- Joins a camera turret to its pan servo, guides it, and keeps it from tipping off the deck.
- All sizes in mm from the pan axis at the turret drum's underside; x forward, z up.
- Fixed collar: bore 21.25, from z = 0 down to -6. The drum stands on its top.
- Drum: pilots for 2.2 screws at (4.4, 5.9) and (-4.4, -5.9); 3.3 socket at (-4.6, 5.9), slot at (4.6, -5.9); central passage 8.6 x 5 for cable plugs.
- Servo horn: two arms along y, tips 4.4 wide, reach 12.4, top at z = -11.8.
- The leads leave forward, below the collar.
- The servo's cradle starts at z = -19.5.
- Loads: 75 N downward at the rim when the turret is knocked; 0.18 N m from the servo, which must not carry the knock.
- 90° each way; 10 a year.

Guiding and driving are kept apart. A 21 mm journal runs in the collar with 0.25 mm of play, and a 26 mm flange below it stops the turret from lifting after 0.2 mm. The flange is 7.6 mm thick, which carries the 75 N at its rim and makes room for the horn and the sunk screw heads.

The horn lies in a pocket that is open at both ends, with 0.5 mm of room above it and at its sides. Only one tip is gripped, between two small ribs 10.2 mm from the axis, where stall torque makes 18 N. The servo's shaft feels the same force sideways; in return, a servo that stands slightly off centre cannot jam the journal.

Two pegs locate the drum, and two screws from below hold it. Plugs drop through the middle, and the leads are then laid forward into a 4.2 mm slot.

PETG, printed flange down: the journal stands upright and comes out round, while the horn's pocket needs support.

CAD program (build123d, mm):

```python
"""Pan hub; origin on the pan axis at the flange's underside, 13.8 below the drum's underside."""

from build123d import *

LEAD_IN = 0.4
RIB_D, RIB_CRUSH = 1.6, 0.05  # ribs that are crushed against a servo or a horn
SMALL = (2.2, 1.9, 2.5, 4.8)
SMALL_COARSE = (*SMALL[:2], 2.8, SMALL[3])  # ISO 273 coarse, where pegs locate the pieces
PEG_D, PEG_H = 3, 2.5
DECK_Z = 76
PLATE_T = 1.6
PLATE_TOP = DECK_Z + PLATE_T
HORN_HUB = 7.2
HORN_TIP = 4.4
PAN_HORN = 12.4
COLLAR_H, JOURNAL, FLANGE_D, FLANGE_H = 6, 21, 26, 7.6
FLANGE_PLAY = 0.2
FORK_Z = PLATE_TOP  # the drum stands on the fixed collar, which is its greased thrust face
HUB_Z = PLATE_TOP - COLLAR_H - FLANGE_PLAY - FLANGE_H
HUB_H = FORK_Z - HUB_Z
HUB_SCREWS, HUB_PEGS, HUB_GRIP = [(4.4, 5.9), (-4.4, -5.9)], [(-4.6, 5.9), (4.6, -5.9)], 7.5
PLUG_WAY, LEAD_SLOT = (8.6, 5), 4.2  # a servo's plug passes
HORN_SUNK, HORN_ROOM = 2, 0.5  # the pan horn in the hub
LOW = (Align.CENTER, Align.CENTER, Align.MIN)
CUT = Mode.SUBTRACT
UP = (0, 0, 1)
DOWN = (0, 0, -1)


def both(size):
    return -size / 2, size / 2


def block(x, y, z, mode=Mode.ADD):
    """A box between two values on each axis."""
    with Locations((sum(x) / 2, sum(y) / 2, sum(z) / 2)):
        Box(abs(x[1] - x[0]), abs(y[1] - y[0]), abs(z[1] - z[0]), mode=mode)


def rod(d, at, way, length, mode=Mode.ADD, end=None):
    """A cylinder, or a cone to the diameter end, from a point along a direction."""
    with Locations(Plane(at, z_dir=way)):
        if end:
            Cone(d / 2, end / 2, length, align=LOW, mode=mode)
        else:
            Cylinder(d / 2, length, align=LOW, mode=mode)


def peg(d, at, way, length):
    """A locating peg with a chamfered tip."""
    rod(d, at, way, length - LEAD_IN)
    rod(d, Vector(at) + Vector(way) * (length - LEAD_IN), way, LEAD_IN, end=d - 2 * LEAD_IN)


def screw_hole(screw, seat, way, grip, sunk):
    """Clearance from the head's seat along way, and a counterbore behind the seat."""
    rod(screw[2], seat, way, grip, CUT)
    rod(screw[3], seat, -Vector(way), sunk, CUT)


def crush_rib(touch, into, way, length):
    """A round rib with a lead-in at its end; it runs along way from the point touch of a part's face, and presses into that face."""
    peg(RIB_D, Vector(touch) - Vector(into) * (RIB_D / 2 - RIB_CRUSH), way, length)


def prism(points, plane, span, mode=Mode.ADD):
    """A polygon on a plane, extruded between two distances from it."""
    with BuildSketch(plane.offset(min(span)), mode=Mode.PRIVATE) as outline:
        Polygon(*points, align=None)
    extrude(outline.sketch, amount=abs(span[1] - span[0]), dir=plane.z_dir, mode=mode)


def horn_outline(arms, reach, more=0.0):
    """A servo horn seen along its axis, first arm along x."""
    root, tip = HORN_HUB / 2 - 0.8 + more, HORN_TIP / 2 + more
    with BuildSketch(mode=Mode.PRIVATE) as outline:
        Circle(HORN_HUB / 2 + more)
        with PolarLocations(0, arms):
            Polygon((0, -root), (reach - HORN_TIP / 2, -tip), (reach - HORN_TIP / 2, tip), (0, root), align=None)
        with PolarLocations(reach - HORN_TIP / 2, arms):
            Circle(tip)
    return outline.sketch


# it runs in the fixed collar, and its flange keeps the turret down
with BuildPart() as hub:
    Cylinder(FLANGE_D / 2, FLANGE_H, align=LOW)
    peg(JOURNAL, (0, 0, FLANGE_H), UP, HUB_H - FLANGE_H)
    for x, y in HUB_PEGS:
        peg(PEG_D, (x, y, HUB_H), UP, PEG_H)
    # the horn has room all round, and only one tip is held between two ribs: the servo turns the turret, and neither carries nor centres it
    extrude(Rot(0, 0, 90) * horn_outline(2, PAN_HORN + HORN_TIP / 2, HORN_ROOM), amount=HORN_SUNK + HORN_ROOM, dir=UP, mode=CUT)
    for s in (-1, 1):
        crush_rib((s * HORN_TIP / 2, PAN_HORN - HORN_TIP / 2, HORN_SUNK + HORN_ROOM), (-s, 0, 0), DOWN, HORN_SUNK + HORN_ROOM)
    for x, y in HUB_SCREWS:
        screw_hole(SMALL_COARSE, (x, y, HUB_H - HUB_GRIP), UP, HUB_GRIP, HUB_H)
    # the plugs drop through the middle; the leads are then laid forward into the slot
    block(both(PLUG_WAY[0]), both(PLUG_WAY[1]), (0, HUB_H), CUT)
    prism([(0, 0), (FLANGE_D / 2, 0), (FLANGE_D / 2, FLANGE_H - 1), (7.5, FLANGE_H - 1), (0, FLANGE_H + 6.5)], Plane.XZ, both(LEAD_SLOT), CUT)

result = hub.part
```
